Three bundles of papered leads, 9.4 in diameter and at up to 10 kV, end at a tap switch above a transformer's core, in hot oil. They need a firm support close under the switch, so that no pull reaches the soldered ends. Take as datum the point midway between two 6.6 holes, 25 apart in y, in the top face of an earthed steel channel; x points toward the core. Through each hole goes an M6 stud, which reaches 12 above that face and takes a nut below. The channel spans x from -20.5 to 19.5. The core begins at 21.5, and its top stands 10 above the channel. The bundles run along x at y -25, 0 and 25, each tied with cotton tape; the third is tied once, at x -12, the others also at 46. They must keep 14 from all earthed metal, and a tie may be pulled with 50 N. One is needed per transformer.

The leads have to lie over the core, but the only place to bolt anything is the channel beside it. So the part is a short table: a foot 16 wide on the channel, and a top 8 thick that reaches out to x 54. At 25 high it holds the bundles 15 mm above the core, and its underside clears the core by 7. A 50 N pull at the tip bends the top to under 3 MPa.

It is milled from a sawn block of phenolic laminate, which insulates and takes a thread. Both rebates and all holes are cut in one set-up, foot up.

The M6 fixing holes end blind inside the foot, because studs that came through would bring earth up among the leads. They also lie between the bundles, which leaves about 15 mm to each.

Each tie has a pair of 5 mm holes, 15 apart, astride its bundle: ten holes for five ties. Tumbling takes off every edge that could cut tape or paper.

CAD program (FreeCAD, mm):

```python
"""Lead shelf. Stands on a top beam and reaches over the yoke. The tap bundles are tied on it, so that no pull comes on the solder cups."""

import FreeCAD as App
import Part
from FreeCAD import Vector

PITCH = {4: 0.7, 6: 1, 10: 1.5, 12: 1.75}
TAP_DRILL = {4: 3.3, 6: 5, 10: 8.5, 12: 10.2, 22: 20.5}
DRILL_POINT = 0.3  # of the diameter, at 118 degrees
LIMB_PITCH = 226
LIMB_Y = (-LIMB_PITCH, 0, LIMB_PITCH)
BUNDLE_Y = 56
LANE_PITCH = 25  # the three bundles lie side by side on a shelf under the switch
LANES = [LIMB_PITCH + BUNDLE_Y + (k - 2) * LANE_PITCH for k in range(len(LIMB_Y))]
SHELF_X, SHELF_ENDS, SHELF_W = -64, (-20, 54), 80  # its studs, its ends from these, and its width
SHELF_H, SHELF_T, SHELF_FOOT = 25, 8, 16  # it holds the bundles 15 above the yoke
SHELF_TAP = 14
SHELF_STUDS = [(0, way * LANE_PITCH / 2) for way in (-1, 1)]
TIES_X, TIE_HOLE, TIE_SPAN = (-76, -18), 5, 15  # each tie goes through a pair of holes
SHELF_TIES = [TIES_X, TIES_X, TIES_X[:1]]  # the third bundle's contacts are the nearest


def blind_thread(d, x, y, z, end):
    """Tapped hole from z up to end, drilled three pitches deeper. The drill's point reaches further."""
    drill = TAP_DRILL[d]
    deep = end + 3 * PITCH[d]
    thread = Part.makeCylinder(d / 2, end - z, Vector(x, y, z))
    bore = Part.makeCylinder(drill / 2, deep - end, Vector(x, y, end))
    point = Part.makeCone(drill / 2, 0, DRILL_POINT * drill, Vector(x, y, deep))
    return thread.multiFuse([bore, point])


def tie_holes():
    return [(x - SHELF_X, lane - LANES[1] + way * TIE_SPAN / 2) for lane, ties in zip(LANES, SHELF_TIES) for x in ties for way in (-1, 1)]


foot = Part.makeBox(SHELF_FOOT, SHELF_W, SHELF_H, Vector(-SHELF_FOOT / 2, -SHELF_W / 2, 0))
plate = Part.makeBox(SHELF_ENDS[1] - SHELF_ENDS[0], SHELF_W, SHELF_T, Vector(SHELF_ENDS[0], -SHELF_W / 2, SHELF_H - SHELF_T))
shelf = foot.fuse(plate).removeSplitter()
for x, y in SHELF_STUDS:
    shelf = shelf.cut(blind_thread(6, x, y, 0, SHELF_TAP))
for x, y in tie_holes():
    shelf = shelf.cut(Part.makeCylinder(TIE_HOLE / 2, SHELF_H + 2, Vector(x, y, -1)))

result = shelf.removeSplitter()
Part.show(result)
```
